We need the cushion for the folding back of a training chair. It is glued to the front of a plywood board and covered with 1 mm vinyl cloth, stretched over and stapled behind. Four tee nuts sit in the board's front, and their 22 mm flanges stand 1.5 mm proud of it.

Measure from the hinge axis with the back upright. The board's front face is 5 mm ahead of the axis. The covered pad sits inside a tube frame and may fill an outline 472 mm wide, from 19.5 mm below the axis to 498.5 mm above. Its sides taper in by 10° from about 183 mm up.

Folded flat, the back continues the seat for prone exercise, so its covered face should end 30 to 40 mm from the hinge axis. Patients lean on it and lie on it all day. 600 a year.

Folding flat fixes the thickness. The board's face is 5 mm from the axis and the cloth adds 1 mm, so 30 mm of foam brings the surface to 36 mm, inside the 30 to 40 mm wanted.

The outline is drawn in 1 mm all round for the cloth, which makes the foam 470 mm wide and 516 mm high. Its corners are large curves, so the vinyl stretches round them without folds.

It is moulded in cold-cure polyurethane. Moulding gives the rounded front edge directly, where cut sheet would need trimming by hand. That edge has a 19 mm radius, so nothing sharp presses on the patient's back. The sides draw in by 2° towards the front, to release from the mould. The rear stays flat for gluing, and the soft foam gives by 1.5 mm over the flanges of the tee nuts.

The model, in CadQuery:

```python
"""Back foam: y is up from the hinge axis, z forward from the board's rear face, which lies 10 mm behind that axis."""

from math import radians, tan
import cadquery as cq

HOOP = 20
BOARD = 15
COVER = 1
FOAM_DRAFT = 2
HOOP_X = 247.5
HOOP_H = 510
HOOP_KNEE, HOOP_TAPER, HOOP_R = 183, 10, 70
HOOP_TOP_X = HOOP_X - (HOOP_H - HOOP_KNEE) * tan(radians(HOOP_TAPER))
PAD_FROM, PAD_GAP, BACK_FOAM, BACK_EDGE = -31, 1.5, 30, 20


def hoop_corners(start):
    half = [(HOOP_X, start), (HOOP_X, HOOP_KNEE), (HOOP_TOP_X, HOOP_H)]
    return half + [(-x, y) for x, y in reversed(half)]


def back_plan(inset):
    corners = [cq.Vector(x, y, BOARD) for x, y in hoop_corners(PAD_FROM)]
    outline = cq.Wire.makePolygon(corners, close=True)
    outline = outline.fillet2D(HOOP_R, outline.Vertices())
    return (
        cq.Workplane("XY", origin=(0, 0, BOARD))
        .add(outline)
        .toPending()
        .offset2D(-HOOP / 2 - PAD_GAP - inset)
    )


inset = COVER

cushion = (
    back_plan(inset)
    .extrude(BACK_FOAM + COVER - inset, taper=FOAM_DRAFT)
    .faces(">Z")
    .edges()
    .fillet(BACK_EDGE - inset)
)

result = cushion
```
